Three diodes in a rectifier module feed one positive M6 terminal, and this part joins them. It carries 175 A in total and 101 A RMS from each diode. The origin is the screw's axis at the level of the copper tracks, with y toward the nearer outer wall. The tracks offer free lanes 6.5 mm wide, centred at x = -27.3, -6.8 and 13.8 mm, from y = -8 to 8.5. The terminal's top face is at z = 25.6 mm.

Diode connections below reach z = 2 mm; a conductor at opposite polarity crosses above, its underside at z = 7.5 mm. Keep at least 1 mm from both, under gel. The case comes down afterwards with a 12.6 x 1.6 mm slot at y = 8.5 and ledges beside it at z = 20.2 mm. A loose M6 nut goes in last, below the terminal. Cables lift with 30 N and pull sideways with 100 N. 50,000 are needed yearly.

One piece of 1 mm half-hard copper does the whole job, so no solder joint carries the full current. A level bar 8 mm wide, centred 5 mm above the tracks, collects from three feet. It clears the diode connections by 2.5 mm and the conductor above by 2 mm.

The feet are 4 mm wide to fit the lanes. That halves the section, but each foot carries only one diode's current and stands on cooled copper. From the bar a 12 mm leg rises through the slot, with 15 mm shoulders that stop under the ledges and take a cable's lift.

The tab is folded over the nut once the case is on. Two 1.7 mm windows through the fold make that easier, at a price: 8.6 mm of width remains, and 30 N of lift gives 30 x 8.5/1.43 = 178 MPa. Soft copper yields at about 70 MPa. Folding hardens the bend, but the full leg just below it still sees 30 x 8.5/2 = 128 MPa, so a soft terminal bends up under its cable. The strap is therefore half-hard CuSn0.15, ordered with a yield of at least 250 MPa, of which at least 200 MPa must remain after soldering. Its trace of tin keeps it from softening in the reflow, as pure copper may. It conducts about 12% less than pure copper, which adds only about 0.2 W in the leg. Lift and side pull both need testing. The strap is stamped in a progressive die and nickel plated.

The part in CadQuery (millimetres):

```python
"""Plus strap."""

from math import pi
import cadquery as cq

base_t = 3
dc_pitch = 25
tab_w, tab_tip, tab_r = 12, 7.3, 2
eye_w, eye_l = 6.6, 8  # M6 clearance, oblong to take up the error of the fold
leg_y = 8.5  # from the screw to the middle of the leg
window_w, window_pitch, window_r = 1.7, 5, 0.5
strap_t, strap_r = 1, 1.2  # half-hard CuSn0.15: soft copper yields under a cable's lift
shoulder_l, shoulder_h, corner_r = 15, 8, 0.5  # shoulders pass a cable's lift to the housing
dc_foot_w, bus_w, bus_gap = 4, 8, 1  # each DC strap has a bus bar with a foot on every substrate
low_run_z = 5
plus_toe_y, plus_knee_y = 3, -5
case_h = 26
wall = 2
web = 1.4
groove_h = 3
tile_l = 20
tile_t = 0.63
tile_pitch = 20.5
solder_t = 0.2  # under the substrates
foil_t = 0.3
foil_margin = 1
foil_gap = 1
chip_a = 11
chip_margin = 0.5
backing_z = base_t + solder_t
tile_z = backing_z + foil_t
track_z = tile_z + tile_t
circuit_z = track_z + foil_t
top_z = base_t + case_h
copper_l = tile_l - 2 * foil_margin
columns = [-tile_pitch, 0, tile_pitch]
seat = chip_a / 2 + chip_margin  # from a chip's middle to the edge of its copper
minus_l = copper_l - 2 * seat - foil_gap
lane_x = (minus_l - copper_l) / 2  # the lane beside the chips, where the DC feet stand
tab_z = top_z - circuit_z
ledge_h = groove_h + web - wall  # the shoulders' ledges end level with the backs of the grooves
shoulder_z = tab_z - wall - ledge_h
fold_r, fold_z = strap_r + strap_t / 2, tab_z - strap_r
fold_l = pi / 2 * fold_r
feet = [-dc_pitch / 2 - x - lane_x for x in columns]

# Corners of the level plate that joins the strap's feet to its leg.
x0, x1 = min(feet) - dc_foot_w / 2, max(feet) + dc_foot_w / 2
y0 = plus_knee_y + fold_r + bus_gap
y1 = y0 + bus_w

# Level run and feet.
level = cq.Workplane("XY", origin=(0, 0, low_run_z))
run = (
    level.center((x0 + x1) / 2, (y0 + y1) / 2)
    .box(x1 - x0, bus_w, strap_t)
    .union(level.pushPoints([(x, y0) for x in feet]).box(dc_foot_w, 2 * bus_gap, strap_t))
    .union(level.center(0, y1).box(tab_w, 2 * bus_gap, strap_t))
    .edges("|Z")
    .filter(lambda e: y0 - corner_r < e.Center().y < y1 + corner_r)
    .fillet(corner_r)
)
foot_path = (
    cq.Workplane("YZ")
    .moveTo(plus_toe_y, strap_t / 2)
    .lineTo(plus_knee_y + fold_r, strap_t / 2)
    .tangentArcPoint((-fold_r, fold_r))
    .lineTo(plus_knee_y, low_run_z - fold_r)
    .tangentArcPoint((fold_r, fold_r))
    .lineTo(y0, low_run_z)
)
foot = (
    cq.Workplane("XZ", origin=(0, plus_toe_y, strap_t / 2))
    .rect(dc_foot_w, strap_t)
    .sweep(foot_path)
    .edges("|Z")
    .edges("<Z")
    .fillet(corner_r)
)

# Leg, tab and shoulders.
leg_path = (
    cq.Workplane("YZ")
    .moveTo(y1, low_run_z)
    .lineTo(leg_y - fold_r, low_run_z)
    .tangentArcPoint((fold_r, fold_r))
    .lineTo(leg_y, fold_z)
    .tangentArcPoint((-fold_r, fold_r))
    .lineTo(-tab_tip, tab_z + strap_t / 2)
)
shoulders = cq.Workplane("XY", origin=(0, leg_y, shoulder_z - shoulder_h / 2)).box(shoulder_l, strap_t, shoulder_h)
leg = (
    cq.Workplane("XZ", origin=(0, y1, low_run_z))
    .rect(tab_w, strap_t)
    .sweep(leg_path)
    .edges("|Z")
    .edges(">Z")
    .fillet(tab_r)
    .union(shoulders)
    .edges("|Y")
    .filter(lambda e: shoulder_z - shoulder_h - corner_r < e.Center().z < shoulder_z + corner_r)
    .fillet(corner_r)
)
eye = (
    cq.Workplane("XY", origin=(0, 0, tab_z + strap_t / 2))
    .slot2D(eye_l, eye_w, 90)
    .extrude(strap_t, both=True)
)
windows = (
    cq.Workplane("XZ", origin=(0, leg_y - fold_r, fold_z + fold_l / 2))
    .rarray(window_pitch, 1, 2, 1)
    .rect(window_w, fold_l)
    .extrude(-leg_y)
    .edges("|Y")
    .fillet(window_r)
)

strap = run
for x in feet:
    strap = strap.union(foot.translate((x, 0, 0)))
strap = strap.union(leg).cut(eye).cut(windows)

result = strap
```
